Fifty times a year we need a lid for a sheet-metal control box through which a cart's pillar rises. The box is 224 x 170 mm outside and open at the top; the pillar is 90 mm in diameter and stands in its centre. The box's upright corners are rounded to 2.4 mm. On its two 224 mm sides, panels stand 1.2 mm proud and end 18 mm below the rim. Each of the two 170 mm sides has two M4 threads, 55 mm to either side of its middle and 8 mm below the rim. The lid is slid down over the pillar before anything is mounted on it. Over the box, coiled cables and a plug hang down to 35.8 mm above the rim, and keep 10 mm clear of the pillar. The lid carries no load, but is knocked now and then and wiped with disinfectant.

A shell of this size, at 50 a year, suits vacuum forming over a simple male tool. ABS forms easily and takes knocks.

The tool sets the inside, which is the side that has to fit. The skirt leans out by 3° so that the lid leaves the tool. It stands 0.3 mm off the box at the rim and 1.2 mm at its lower edge, and overlaps the box by 17 mm, enough to reach the four threads, and ends 1 mm above the panels. The holes are 5 mm for M4 screws, which takes up some of the forming's scatter.

Above the skirt a bevel rises 28 mm at 42° from upright. It stiffens the 2 mm sheet round a smaller flat top. The program draws 2 mm throughout, but the sheet is stretched to about 1.6 times the area it covers and ends up some 1.2 mm thick on average, thinnest at the skirt's corners. For a lid without load that will do. The top ends 35 mm above the rim, just under the plug. The pillar's opening is milled to 92 mm, so that the lid slides down freely. Left open, the 1 mm gap round the pillar would let disinfectant that runs down it into the control box. A 5 mm fillet of neutral-cure silicone between lid and pillar closes the gap; it is laid once the screws are in, and has to be cut if the lid is ever lifted. It stands 5 mm above the lid's top, but reaches only 6 mm from the pillar, and so clears the cables and the plug.

The part in FreeCAD (millimetres):

```python
"""Box lid. It is drawn in place: z counts from the box's foot, so the rim lies at z = 438, and the pillar's axis is the z axis. The 170 mm sides face along x."""

import math
import FreeCAD as App
import Part
from FreeCAD import Vector

PILLAR_D = 90
BOX_W = 224
BOX_DEPTH = 170
BOX_H = 438
LID_Z, LID_SKIRT, LID_BEVEL, LID_SLANT, LID_DRAFT = 421, 22, 28, 42, 3   # lower edge, heights of skirt and bevel, and the angles of bevel and skirt from upright
LID_WALL, LID_ROUND, LID_PLAY, LID_SCREW_Y, LID_SCREW_Z = 2, 3, 0.3, 55, 430

SIDE_X = BOX_W / 2


def lid_flare(z):
    """How far the inside of the lid's skirt stands off the box at this height."""
    return LID_PLAY + (BOX_H - z) * math.tan(math.radians(LID_DRAFT))


LID_TOP = LID_Z + LID_SKIRT + LID_BEVEL
LID_SCREWS = [Vector(SIDE_X + lid_flare(LID_SCREW_Z - 6) + LID_WALL, y, LID_SCREW_Z) for y in (-LID_SCREW_Y, LID_SCREW_Y)]


def tapered_block(x, y, low, high, inset):
    """A block of half sizes x and y at its foot, whose sides lean in by inset up to its top."""
    # makeWedge tapers along y, so the block is turned upright
    wedge = Part.makeWedge(-x, low, -y, -y + inset, -x + inset,
                           x, high, y, y - inset, x - inset)
    return wedge.rotated(Vector(0, 0, 0), Vector(1, 0, 0), 90)


def lid_body(wall, low):
    """The room inside the lid from this height up; with a wall, its outside."""
    x = BOX_W / 2 + lid_flare(low) + wall
    y = BOX_DEPTH / 2 + lid_flare(low) + wall
    crease = LID_Z + LID_SKIRT + wall * math.tan(math.radians(LID_SLANT / 2))
    top = LID_TOP + wall
    draft = (crease - low) * math.tan(math.radians(LID_DRAFT))
    slant = (top - crease) * math.tan(math.radians(LID_SLANT))
    skirt = tapered_block(x, y, low, crease, draft)
    bevel = tapered_block(x - draft, y - draft, crease, top, slant)
    body = skirt.fuse(bevel).removeSplitter()
    return body.makeFillet(LID_ROUND + wall, [e for e in body.Edges if e.CenterOfMass.z > low + 1])


def lid_shell():
    return lid_body(LID_WALL, LID_Z).cut(lid_body(0, LID_Z))


lid = lid_shell()
lid = lid.cut(Part.makeCylinder((PILLAR_D + 2) / 2, LID_WALL + 1, Vector(0, 0, LID_TOP - 1)))   # a 5 mm fillet of silicone seals the gap to the pillar once the lid is screwed on
for side in (1, -1):
    for place in LID_SCREWS:
        start = Vector(side * (place.x + 1), place.y, place.z)
        lid = lid.cut(Part.makeCylinder(5 / 2, LID_WALL + 2, start, Vector(-side, 0, 0)))

result = lid
Part.show(result)
```
